A clamp spindle presses on finished oak and must not mark it. Design the pad on its end.

The spindle is a 5/16 in hexagon bolt used head first: the head is 12.7 mm across flats and 5.2 mm high, on a 7.94 mm shank. Taking the head's underside as datum, a nut on the shank can come to within 11 mm of it. The spindle's axis can stand as near as 17.9 mm to a fence's side.

The clamp's linkage travels about 1.1 mm further after the pad has met the wood, and the pad has to take that up. The usual force is 180 N, with 900 N as the extreme. The pad must stay on when the clamp swings open. Two go on each jig: 2,000 a year.

The pad has to act as a spring as well as a cushion, so it is chloroprene rubber with 7 mm in front of the bolt's head. The linkage's 1.1 mm is then a squeeze of 16 %.

The front is 15 mm across with a 1.5 mm rounded edge, which leaves about 120 mm² flat. At 180 N the wood sees 1.5 MPa, and the round edge does not print a ring.

The rubber is pressed and cured on the head and wraps 3.8 mm behind it, so it is held by shape as well as by bond. The outside widens to 19.5 mm at the back. That keeps about 1.3 mm of rubber over the hexagon's corners and lets the part leave its mould. Its radius of under 10 mm clears the fence, and the wrap stays well short of the nut.

CAD program (CadQuery, mm):

```python
"""Tip."""

import math

import cadquery as cq

INCH = 25.4
SPINDLE_D = 5 / 16 * INCH
SPINDLE_AF = INCH / 2
SPINDLE_HEAD = 5.2
TIP_L, TIP_FRONT_D, TIP_BACK_D, TIP_R = 16, 15, 19.5, 1.5
TIP_PAD = 7


def hexagon(af, height):
    prism = cq.Workplane("XY").polygon(6, af / math.cos(math.pi / 6)).extrude(height)
    return (
        cq.Workplane("XY")
        .circle(0.58 * af)
        .extrude(height)
        .edges("%CIRCLE")
        .chamfer(0.08 * af)
        .intersect(prism)
    )


top = SPINDLE_HEAD + TIP_PAD
bottom = top - TIP_L

tip = (
    cq.Workplane("XZ")
    .polyline([(0, bottom), (TIP_BACK_D / 2, bottom), (TIP_FRONT_D / 2, top), (0, top)])
    .close()
    .revolve(360, (0, 0, 0), (0, 1, 0))
    .edges("%CIRCLE")
    .fillet(TIP_R)
)

# pocket for the spindle's head, open at the back for its shank
shank = cq.Workplane("XY").circle(SPINDLE_D / 2).extrude(-TIP_L)
result = tip.cut(hexagon(SPINDLE_AF, SPINDLE_HEAD).union(shank))
```
